This is the fixed body of an air-cooled drone motor whose magnet bell spins round the wound core, 0.5 mm from it; 40,000 are needed a year. Heights are from the arm's face, where four M4 screws enter on a 45 mm circle: a keyed core of 52 mm bore sits from 12.5 to 42.5 mm, two 28 mm bearings at 8.5 to 15.5 and 39.5 to 46.5 mm, a 39 mm cover with three M2.5 screws on a 33.2 mm circle closes the shaft's end below 3 mm, and a lead clamp stands 3 mm up on two M2 screws 40 degrees apart at 38.6 mm radius, its 20 mm wide box reaching down to 1.7 mm. The propeller lifts the lower bearing with 216 N, a spring that presses the two bearings toward each other adds 50 N, and the core reacts 9 N m, in chemical spray with air rising past the coils, while the bell turns above 10 mm and its 35 mm lip comes down to 45.5 mm.

Two concentric walls, a foot and air windows in one piece suit die casting at this volume, in A380 with 1.5 degrees of draft on most walls. Core seat and bearing seats are then turned in one chucking, since their runout comes straight out of the 0.5 mm gap.

The bearing tube is 33 mm outside at its top, which leaves about 1 mm to the rotating lip. Its bores are 27.98 mm for a light press. Between them the bore narrows to 25 mm, and that step takes 266 N from the lower bearing: the propeller's 216 N and the spring's 50 N.

Four 2 mm ribs join the tube to the core seat up to 30 mm, leaving air passages between them. Low down they thicken to 7.6 mm for the arm's threads. The seat is 51.95 mm across for a bond line, with a slot for the key. Six windows in the foot feed air to the coils. A 21 mm tray takes the clamp, with a drain on each side and a ridge that grips the lead. The ridge rises to 1.8 mm, and the side walls of the clamp's box end over its crest at 1.7 mm, so a ridge of the tray's full width would strike them by 0.1 mm. It is therefore 17 mm long, centred: that fits the 18 mm between those walls and still spans the lead, which is 16.7 mm wide there.

The part in FreeCAD (millimetres):

```python
"""Base."""

import FreeCAD as App
import Part
from FreeCAD import Vector
from math import asin, cos, degrees, radians, sin, tan

EDGE = 0.3  # broken edges
LEAD_IN = 0.5  # mouths of seats
GLUE = 0.05  # bond line
CLEAR = {2: 2.4, 2.5: 2.7, 3: 3.4, 4: 4.3}  # clearance holes, by thread
CORE_BORE = 52
STACK = 30  # the core is stacked to this height within one sheet
CORE_Z = 12.5
KEY_W = 2
KEY_L = 16
KEY_Z = 14
BEARING_D = 28
BEARING_W = 7
LOWER_Z, UPPER_Z = 8.5, 39.5
TUBE_H = UPPER_Z + BEARING_W
SEAT_FIT = 0.02  # N7 bores, wet with retaining compound, which holds the outer rings when the warm aluminium has grown off them
SEAT_BORE, SEAT_D, SHOULDER_D, SEAT_H = 49, CORE_BORE - GLUE, 55, CORE_Z + STACK
TUBE_D, STEP_BORE = 33, 25
RIB_W, RIB_Z, RIB_R, NOTCH_R = 2, 30, 1.5, 1.3
FOOT_D, FOOT_FLAT, FOOT_T, CONE_H, RIM_T, RIM_H = 88, 82.6, 3, 5.5, 2.2, 8.5
INLET_IN, INLET_OUT, INLET_R, FOOT_SPOKE = 58, 77, 3, 6
MOUNT_PCD, MOUNT_THREAD, MOUNT_DEPTH, MOUNT_BOSS, BOSS_Z = 45, 4, 8, 7.6, 13  # arm mount: 4 x M4 on 45
MOUNT_ANGLES = (45, 135, 225, 315)
COVER_D = 39
COVER_Z = 3
COVER_PLAY = 0.2
COVER_PCD = 33.2
COVER_BOSS = 5.4
COVER_ANGLES = (45, 165, 285)
COVER_THREAD = 2.5
COVER_DEPTH = 6
TAP_DRILL = {2.5: 2.05, 3: 2.5, 4: 3.3}
TRAY_W, TRAY_T, TRAY_Y, NOTCH_W, NOTCH_Y = 21, 1.5, -26.7, 34, -32.8
DRAIN_X, DRAIN_Y, DRAIN_L, DRAIN_W = 14.5, -29.7, 10, 5.4  # a window each side of the tray, under the coil ends
DRAFT, CAST_R, STOCK = 1.5, 0.8, 0.5
CLAMP_R = 38.6
CLAMP_ANGLE = 20
CLAMP_SCREW = 2
CLAMP_SINK_D = 4.5
CLAMP_SINK_H = 1.8
CLAMP_ANGLES = (-90 - CLAMP_ANGLE, -90 + CLAMP_ANGLE)
SQUEEZE, RIDGE_R, RIDGE_Y = 0.3, 1, -39.4  # from above by the saddle, and as much from below by a ridge in the tray
RIDGE_L = 17  # it lies between the side walls of the clamp's box
SLIP = 0.1


def polar(r, angle, z=0):
    return Vector(r * cos(radians(angle)), r * sin(radians(angle)), z)


def lean(height, angle=DRAFT):
    """How far a drafted wall moves over its height."""
    return height * tan(radians(angle))


def rims(part, z, diameter):
    """The circular edges of that diameter at that height."""
    return [e for e in part.Edges if isinstance(e.Curve, Part.Circle)
            and abs(e.Curve.Center.z - z) < 1e-4 and abs(2 * e.Curve.Radius - diameter) < 1e-4]


def revolved(points):
    """The solid of revolution about Z with that outline of (radius, height) points."""
    outline = [Vector(r, 0, z) for r, z in points]
    face = Part.Face(Part.makePolygon(outline + outline[:1]))
    return face.revolve(Vector(0, 0, 0), Vector(0, 0, 1), 360)


def arc(centre, radius, start, end):
    return Part.Arc(*[centre + polar(radius, a) for a in (start, (start + end) / 2, end)]).toShape()


def closed(arcs):
    """A wire through the arcs, with straight lines across the gaps."""
    edges = []
    for this, following in zip(arcs, arcs[1:] + arcs[:1]):
        edges.append(this)
        p, q = this.Vertexes[-1].Point, following.Vertexes[0].Point
        if p.distanceToPoint(q) > 1e-5:
            edges.append(Part.makeLine(p, q))
    return Part.Wire(edges)


def sector(inner, outer, spoke, radius, low, high, inset):
    """A rounded window between two radii and two spokes, with its outline moved inwards by inset."""
    at_outer = degrees(asin((spoke / 2 + radius) / (outer - radius)))
    at_inner = degrees(asin((spoke / 2 + radius) / (inner + radius)))
    r = radius - inset
    return closed([
        arc(polar(outer - radius, low + at_outer), r, low - 90, low + at_outer),
        arc(Vector(0, 0, 0), outer - inset, low + at_outer, high - at_outer),
        arc(polar(outer - radius, high - at_outer), r, high - at_outer, high + 90),
        arc(polar(inner + radius, high - at_inner), r, high + 90, high - at_inner + 180),
        arc(Vector(0, 0, 0), inner + inset, high - at_inner, low + at_inner),
        arc(polar(inner + radius, low + at_inner), r, low + at_inner + 180, low + 270),
    ])


def rounded_rectangle(x, y, width, height, radius, inset):
    """A rounded rectangle about (x, y), with its outline moved inwards by inset."""
    dx, dy = width / 2 - radius, height / 2 - radius
    r = radius - inset
    return closed([
        arc(Vector(x + dx, y - dy, 0), r, -90, 0),
        arc(Vector(x + dx, y + dy, 0), r, 0, 90),
        arc(Vector(x - dx, y + dy, 0), r, 90, 180),
        arc(Vector(x - dx, y - dy, 0), r, 180, 270),
    ])


def plain_ring(outside, bore, height, z):
    base = Vector(0, 0, z)
    return Part.makeCylinder(outside / 2, height, base).cut(Part.makeCylinder(bore / 2, height, base))


def sunk(plan, top, floor, angle=DRAFT):
    """Drafted pockets with that outline at their top."""
    return [Part.makeLoft([upper.translated(Vector(0, 0, top)), lower.translated(Vector(0, 0, floor))], True, True)
            for upper, lower in zip(plan(0), plan(lean(top - floor, angle)))]


def ribs(top, width, bury):
    """Four ribs from the bearing tube to the core seat, with flared ends that are buried a little in the walls."""
    outer = SEAT_BORE / 2 - lean(SEAT_H - top) + bury
    inner = TUBE_D / 2 + lean(TUBE_H + STOCK - top) - bury

    def shafts(inset):
        return [sector(inner, outer, width, RIB_R, a, a + 90, inset) for a in MOUNT_ANGLES]

    web = plain_ring(SEAT_BORE + 1, TUBE_D - 1, top + STOCK, -STOCK)
    return web.cut(sunk(shafts, top, -2 * STOCK))


def air_inlets(inset):
    """The plan of the windows in the foot, under the coils."""
    return [sector(INLET_IN / 2, INLET_OUT / 2, FOOT_SPOKE, INLET_R, a, a + 45, inset)
            for a in range(0, 360, 45) if not MOUNT_ANGLES[2] <= a < MOUNT_ANGLES[3]]


def notch(width, y, inset):
    """The plan of a notch that runs from y out through the rim."""
    return [rounded_rectangle(0, y - FOOT_D / 8, width, FOOT_D / 4, NOTCH_R, inset)]


def drains(inset):
    """The plan of the two windows that drain the lead's tray."""
    return [rounded_rectangle(x, DRAIN_Y, DRAIN_L, DRAIN_W, RIB_R, inset) for x in (-DRAIN_X, DRAIN_X)]


def dish_outline():
    """The outside of the base's foot as cast, from the mounting face up to the rim."""
    return [(FOOT_FLAT / 2 - STOCK * (FOOT_D - FOOT_FLAT) / 2 / CONE_H, -STOCK),
            (FOOT_D / 2 + EDGE, CONE_H + 2 * EDGE * CONE_H / (FOOT_D - FOOT_FLAT)),
            (FOOT_D / 2 + STOCK, RIM_H)]


def base_casting():
    """The base as it leaves the die, with stock on the faces that are turned."""
    top, seat, rim, middle = TUBE_H + STOCK, SEAT_H + STOCK, FOOT_D / 2 - RIM_T, (LOWER_Z + TUBE_H) / 2
    bore, step, end = BEARING_D / 2 - STOCK, STEP_BORE / 2 - STOCK, COVER_Z - STOCK
    # foot with its rim and the core seat; bearing tube
    foot = revolved([
        (SEAT_BORE / 2 - lean(seat), -STOCK), *dish_outline(), (rim, RIM_H), (rim - EDGE, CONE_H + STOCK),
        (rim - RIM_T + STOCK, FOOT_T), (SHOULDER_D / 2 + lean(CORE_Z + STOCK - FOOT_T), FOOT_T), (SHOULDER_D / 2, CORE_Z + STOCK),
        (SEAT_D / 2 + EDGE + lean(STACK, DRAFT / 2), CORE_Z + STOCK), (SEAT_D / 2 + EDGE, seat), (SEAT_BORE / 2 + lean(STOCK), seat)])
    foot = foot.makeFillet(CAST_R, [e for e in foot.Edges if isinstance(e.Curve, Part.Circle) and abs(e.Curve.Center.z - FOOT_T) < 1e-4])
    tube = revolved([
        (bore + EDGE, end), (TUBE_D / 2 + lean(top - end), end), (TUBE_D / 2, top), (bore + EDGE, top),
        (bore - SLIP, UPPER_Z + STOCK), (step + EDGE, UPPER_Z + STOCK), (step - EDGE, middle),
        (step + EDGE, LOWER_Z + BEARING_W - STOCK), (bore - EDGE, LOWER_Z + BEARING_W - STOCK)])
    webs = [ribs(RIB_Z, RIB_W, 0.1),
            ribs(BOSS_Z, MOUNT_BOSS, 0.15)]  # thickened for the arm's screws
    bosses = [Part.makeCone(COVER_BOSS / 2 + lean(BOSS_Z - end), COVER_BOSS / 2, BOSS_Z - end, polar(COVER_PCD / 2, a, end))
              for a in COVER_ANGLES[1:]]
    casting = foot.multiFuse([tube] + webs + bosses).removeSplitter()
    # room for the bottom cover
    casting = casting.cut(Part.makeCone(COVER_D / 2 - EDGE, COVER_D / 2 - STOCK, COVER_Z, Vector(0, 0, end - COVER_Z)))
    casting = casting.cut(sunk(air_inlets, FOOT_T, -STOCK, 2 * DRAFT))
    casting = casting.cut(sunk(lambda inset: notch(NOTCH_W, NOTCH_Y, inset), RIM_H, FOOT_T, 2 * DRAFT))
    casting = casting.cut(sunk(lambda inset: notch(TRAY_W, TRAY_Y, inset), CORE_Z + STOCK, TRAY_T))
    casting = casting.cut(sunk(drains, FOOT_T + CAST_R, -STOCK, 2 * DRAFT))
    ridge = Part.makeCylinder(RIDGE_R, RIDGE_L, Vector(-RIDGE_L / 2, RIDGE_Y, TRAY_T + SQUEEZE - RIDGE_R), Vector(1, 0, 0))
    return casting.fuse(ridge).removeSplitter()


def make_core_key():
    r, y = KEY_W / 2, -KEY_W / 2
    a, b = Vector(r, y, r), Vector(r, y, KEY_L - r)
    c, d = Vector(-r, y, KEY_L - r), Vector(-r, y, r)
    slot = Part.Wire([
        Part.makeLine(a, b),
        Part.Arc(b, Vector(0, y, KEY_L), c).toShape(),
        Part.makeLine(c, d),
        Part.Arc(d, Vector(0, y, 0), a).toShape(),
    ])
    return Part.Face(slot).extrude(Vector(0, KEY_W, 0))


bore = BEARING_D - SEAT_FIT
# the turned outline: mounting face, rim, core seat and bearing seats
turned = revolved([
    (bore / 2, COVER_Z), (COVER_D / 2 + COVER_PLAY / 2, COVER_Z), (COVER_D / 2 + COVER_PLAY / 2, 0), (FOOT_D / 2, 0),
    (FOOT_D / 2, CORE_Z), (SEAT_D / 2, CORE_Z), (SEAT_D / 2, SEAT_H), (SEAT_BORE / 2 - 2, SEAT_H), (SEAT_BORE / 2 - 2, TUBE_H),
    (bore / 2, TUBE_H), (bore / 2, UPPER_Z), (STEP_BORE / 2, UPPER_Z), (STEP_BORE / 2, LOWER_Z + BEARING_W),
    (bore / 2, LOWER_Z + BEARING_W)])
base = base_casting().common(turned).removeSplitter()
base = base.makeChamfer(LEAD_IN, rims(base, TUBE_H, bore) + rims(base, COVER_Z, bore))
base = base.makeChamfer(EDGE, rims(base, SEAT_H, SEAT_D))
base = base.cut(make_core_key().translated(Vector(0, CORE_BORE / 2, KEY_Z)))
for pcd, angles, z, thread, depth in ((MOUNT_PCD, MOUNT_ANGLES, 0, MOUNT_THREAD, MOUNT_DEPTH), (COVER_PCD, COVER_ANGLES, COVER_Z, COVER_THREAD, COVER_DEPTH)):
    for a in angles:
        place = polar(pcd / 2, a, z)
        base = base.cut(Part.makeCylinder(thread / 2, depth, place))
        base = base.cut(Part.makeCylinder(TAP_DRILL[thread] / 2, depth + 0.6 * thread, place))
for a in CLAMP_ANGLES:
    place = polar(CLAMP_R, a)
    base = base.cut(Part.makeCylinder(CLEAR[CLAMP_SCREW] / 2, FOOT_T, place))
    base = base.cut(Part.makeCylinder(CLAMP_SINK_D / 2, CLAMP_SINK_H, place))

result = base.removeSplitter()
Part.show(result)
```
